The output member of a servo is driven by the last pinion and turns the user's arm. Heights are in mm from the underside of its lower bearing.

- Lower bearing, 5 × 11 × 3, height 0 to 3: its inner ring sits on a fixed stub and its outer ring turns with this part.
- Upper bearing, 6 × 10 × 3, height 8.9 to 11.9, outer ring fixed.
- Pinion: 11 teeth, module 0.5, 25°, profile shift +0.1, 11.0 away, teeth from 0 to 5.8. Ratio 3:1.
- Another wheel turns above height 5.8 and comes within 3.48 of this axis.
- Arm end: 25-tooth spline, 5.9 across, 3.5 long, ending at 16.6, with an M3 centre screw.
- A sensor coupler, 5.04 × 3.46 and 2.6 high, starts at 3.2 and must turn without play.
- Torque 1.67 N m, reversing; greased; 60,000 a year.

Gear, shaft and spline are one piece of brass, so no joint has to carry the 1.67 N m. It is turned from bar; the teeth are hobbed and the spline is cut with a comb broach.

The lower bearing goes inside the gear, in an 11.01 recess, and 2.07 mm of metal is left under the tooth roots. A 9.5 relief beyond it keeps the gear off the inner ring. The teeth are 5.4 wide, which gives 202 / (5.4 × 0.5) = 75 MPa, or about 215 at the root.

The shaft is 6.6 up to a shoulder at 8.8, which clears the passing wheel and leaves 0.1 of end float. The 5.99 journal slides into the upper bearing. Below the spline a 5.0 groove lets the broach run out. With the M3 thread inside, this is the weakest section: 78 MPa in shear.

The milled slot is 3.4 wide, so the 3.46 coupler presses between its flanks. At 5.2 long, it leaves the coupler's ends free.

CAD program (FreeCAD, mm):

```python
"""Output gear."""

import FreeCAD as App
import Part
from FreeCAD import Vector
from math import acos, cos, pi, radians, sin, tan

UPPER_SEAM = 28
LEAD_IN = 0.3
GAP = 0.3
PUSH_FIT = 0.01
MOUTH_BEVEL = 0.2  # at pilot holes and tapped holes


class Gear:
    def __init__(self, module, teeth, shift=0, pressure=25, backlash=0.03):
        self.module = module
        self.teeth = teeth
        self.shift = shift
        self.pressure = pressure
        self.backlash = backlash

    @property
    def pitch_d(self):
        return self.module * self.teeth

    @property
    def tip_d(self):
        return self.pitch_d + 2 * self.module * (self.shift + 1)

    @property
    def root_d(self):
        return self.pitch_d + 2 * self.module * (self.shift - 1.25)


LAST_SHIFT = 0.1
CLOSE_BACKLASH = 0.01
OUTPUT_WHEEL = Gear(0.5, 33, -LAST_SHIFT, backlash=CLOSE_BACKLASH)
WHEEL_C_W = 2.8
OUTPUT_W = 5.4
TRAY_DEPTH = 2
DECK_TOP = UPPER_SEAM - TRAY_DEPTH
END_FLOAT = 0.1
FACE_GAP = 0.4
BUSH_PROUD = 0.2
PINION_A_L = 2.8
GEAR_A_Z = DECK_TOP + BUSH_PROUD + END_FLOAT
OUTPUT_Z = PINION_C_Z = GEAR_A_Z + PINION_A_L + END_FLOAT
PINION_C_L = OUTPUT_W + FACE_GAP + WHEEL_C_W
GEAR_C_TOP = PINION_C_Z + PINION_C_L
UPPER_BEARING, LOWER_BEARING = (6, 10, 3), (5, 11, 3)
RELIEF = 0.2  # keeps a shoulder off the other ring
JOURNAL_D = UPPER_BEARING[0] - PUSH_FIT
LOWER_SEAT_D = LOWER_BEARING[1] + PUSH_FIT
UPPER_BEARING_Z = GEAR_C_TOP + GAP
SPLINE = Gear(0.22, 25, -0.1, 30, 0.02)
SPLINE_ROOT_D, SPLINE_L, SPLINE_TOP, SPLINE_BEVEL = 5.1, 3.5, 45.8, 0.5
SPLINE_GROOVE_D, SPLINE_GROOVE_W, JOURNAL_BEVEL = 5, 0.6, 0.3
SHOULDER_D = 6.6
CENTRE_THREAD_D, CENTRE_THREAD_DEPTH, CENTRE_DRILL_D, CENTRE_DRILL_DEPTH = 3, 6, 2.5, 7.2  # M3
SOCKET_L, SOCKET_W, SOCKET_R, SOCKET_DEPTH = 5.2, 3.4, 1.1, 2.6  # slot for the potentiometer's coupler
RECESS_RELIEF_D = 9.5


def turned(*corners):
    """The half section through (diameter, height) corners, revolved about Z."""
    points = [Vector(d / 2, 0, z) for d, z in corners]
    section = Part.Face(Part.makePolygon(points + points[:1]))
    return section.revolve(Vector(0, 0, 0), Vector(0, 0, 1), 360)


def mouth(d, z, bevel=MOUTH_BEVEL):
    """The countersink of a hole that opens upwards at height z."""
    return Part.makeCone(d / 2 - bevel, d / 2 + bevel, 2 * bevel, Vector(0, 0, z - 2 * bevel))


def flank_angle(gear, r):
    """Half the angle, in radians, that an involute tooth spans at radius r."""
    pressure = radians(gear.pressure)
    thickness = gear.module * (pi / 2 + 2 * gear.shift * tan(pressure)) - gear.backlash
    there = acos(min(gear.pitch_d / 2 * cos(pressure) / r, 1))
    return thickness / gear.pitch_d + (tan(pressure) - pressure) - (tan(there) - there)


def toothed(gear, z=0.0, root_d=None, tip_d=None):
    """A gear's outline at height z, with a tooth on +X."""
    root, tip = (root_d or gear.root_d) / 2, (tip_d or gear.tip_d) / 2
    base = gear.pitch_d / 2 * cos(radians(gear.pressure))
    start = base if base > root + 0.01 else root
    radii = (start, (start + tip) / 2, tip)
    step = 2 * pi / gear.teeth

    def point(k, r, side):
        angle = k * step + side * flank_angle(gear, r)
        return Vector(r * cos(angle), r * sin(angle), z)

    edges = []
    for k in range(gear.teeth):
        if start > root:
            edges.append(Part.makeLine(point(k, root, -1), point(k, start, -1)))
        edges.append(Part.Arc(*[point(k, r, -1) for r in radii]).toShape())
        edges.append(Part.Arc(point(k, tip, -1), point(k, tip, 0), point(k, tip, 1)).toShape())
        edges.append(Part.Arc(*[point(k, r, 1) for r in reversed(radii)]).toShape())
        if start > root:
            edges.append(Part.makeLine(point(k, start, 1), point(k, root, 1)))
        edges.append(Part.Arc(point(k, root, 1), point(k + 0.5, root, 0), point(k + 1, root, -1)).toShape())
    return Part.Face(Part.Wire(edges))


def tooth_gaps(gear, length, z=0.0, root_d=None):
    """What the cutter takes from a blank."""
    teeth = toothed(gear, z, root_d, gear.tip_d + 0.04).extrude(Vector(0, 0, length))
    return Part.makeCylinder((gear.tip_d + 1) / 2, length, Vector(0, 0, z)).cut(teeth)


OUTPUT_L = SPLINE_TOP - OUTPUT_Z
OUTPUT_SHOULDER = UPPER_BEARING_Z - END_FLOAT - OUTPUT_Z
SPLINE_START = OUTPUT_L - SPLINE_L
RECESS_DEPTH = LOWER_BEARING[2] + RELIEF

journal_d, seat_d, seat_l = JOURNAL_D, LOWER_SEAT_D, LOWER_BEARING[2]
groove = SPLINE_START - SPLINE_GROOVE_W
part = turned((0, OUTPUT_W), (SHOULDER_D, OUTPUT_W), (SHOULDER_D, OUTPUT_SHOULDER), (journal_d, OUTPUT_SHOULDER),
              (journal_d, groove - JOURNAL_BEVEL), (journal_d - 2 * JOURNAL_BEVEL, groove), (SPLINE_GROOVE_D, groove), (SPLINE_GROOVE_D, SPLINE_START),
              (SPLINE.tip_d, SPLINE_START), (SPLINE.tip_d, OUTPUT_L - SPLINE_BEVEL), (SPLINE.tip_d - 2 * SPLINE_BEVEL, OUTPUT_L), (0, OUTPUT_L))
part = part.cut(tooth_gaps(SPLINE, SPLINE_L, SPLINE_START, SPLINE_ROOT_D))
part = part.fuse(toothed(OUTPUT_WHEEL).extrude(Vector(0, 0, OUTPUT_W))).removeSplitter()

# Seat of the lower bearing, and the slot for the potentiometer's coupler
part = part.cut(turned((0, 0), (seat_d + 2 * LEAD_IN, 0), (seat_d, LEAD_IN), (seat_d, seat_l),
                       (RECESS_RELIEF_D, seat_l), (RECESS_RELIEF_D, RECESS_DEPTH), (0, RECESS_DEPTH)))
socket = Part.makeBox(SOCKET_L, SOCKET_W, SOCKET_DEPTH, Vector(-SOCKET_L / 2, -SOCKET_W / 2, RECESS_DEPTH))
socket = socket.makeFillet(SOCKET_R, [e for e in socket.Edges if e.BoundBox.ZLength > SOCKET_DEPTH / 2])
part = part.cut(socket)

# M3 for the horn's centre screw
thread_end, drill_end = OUTPUT_L - CENTRE_THREAD_DEPTH, OUTPUT_L - CENTRE_DRILL_DEPTH
part = part.cut(turned((0, OUTPUT_L), (CENTRE_THREAD_D, OUTPUT_L), (CENTRE_THREAD_D, thread_end), (CENTRE_DRILL_D, thread_end),
                       (CENTRE_DRILL_D, drill_end), (0, drill_end - CENTRE_DRILL_D / 2 / tan(radians(70)))))
part = part.cut(mouth(CENTRE_THREAD_D, OUTPUT_L))

result = part.removeSplitter()
Part.show(result)
```
